Two of these rings hold and seal the 14.5 mm ball of a small water valve, one on each side, so 200,000 are needed a year. Each sits in a pocket 11 mm in diameter and about 2.8 mm deep; from the ball's centre the pocket floors lie at 8.00 mm and 7.96 mm, and a 7 mm waterway passes through the second of them. The ball turns a quarter turn under light squeeze from both rings, with at most 0.5 N m at the handle for the whole valve, and when shut it is pressed onto one ring by water at up to 8.6 bar and 71 °C. The rings must stay in their pockets during assembly, and no shims are allowed.

PTFE slides with little friction and stands hot water, so it keeps the handle light. The ring is turned from tube, which needs no mould.

It is 11.08 mm across, 0.08 mm over its pocket, so it stays in when pressed home. A 0.3 mm chamfer on the back edge leads it in.

The face is dished to the ball's own radius. The dish is cut for a ball centre 8.06 mm from the back, while the floors are at 8.00 and 7.96 mm. The two rings are thus squeezed by 0.06 + 0.10 = 0.16 mm in all, without shims. That squeeze depends on the dish, so its height is gauged over a ball.

At 2.1 mm high, the ring touches the ball from the 7 mm bore out to 8.3 mm. Shut, water presses with 0.86 × 53 = 46 N on about 15 mm², or 3 MPa.

The model, in FreeCAD:

```python
"""Seat: one ring, its back on z = 0 and its dish facing up. The origin is not the ball's centre, for which the dish is cut at z = 8.06."""

import FreeCAD as App
import Part
from FreeCAD import Vector

EDGE = 0.3
BALL_D = 14.5
PORT_D = 7
SEAT_D = 11
SEAT_H = 2.1
SEAT_BACK = 8
SEAT_GRIP = 0.08  # a seat is so much larger than its pocket
PRELOAD = 0.06

ball = Part.makeSphere(BALL_D / 2, Vector(0, 0, SEAT_BACK + PRELOAD))

seat = Part.makeCylinder((SEAT_D + SEAT_GRIP) / 2, SEAT_H)
back_edges = [e for e in seat.Edges if e.BoundBox.ZMax < EDGE]
seat = seat.makeChamfer(EDGE, back_edges)
port = Part.makeCylinder(PORT_D / 2, SEAT_H + 2, Vector(0, 0, -1))
seat = seat.cut(port).cut(ball)

result = seat
Part.show(result)
```
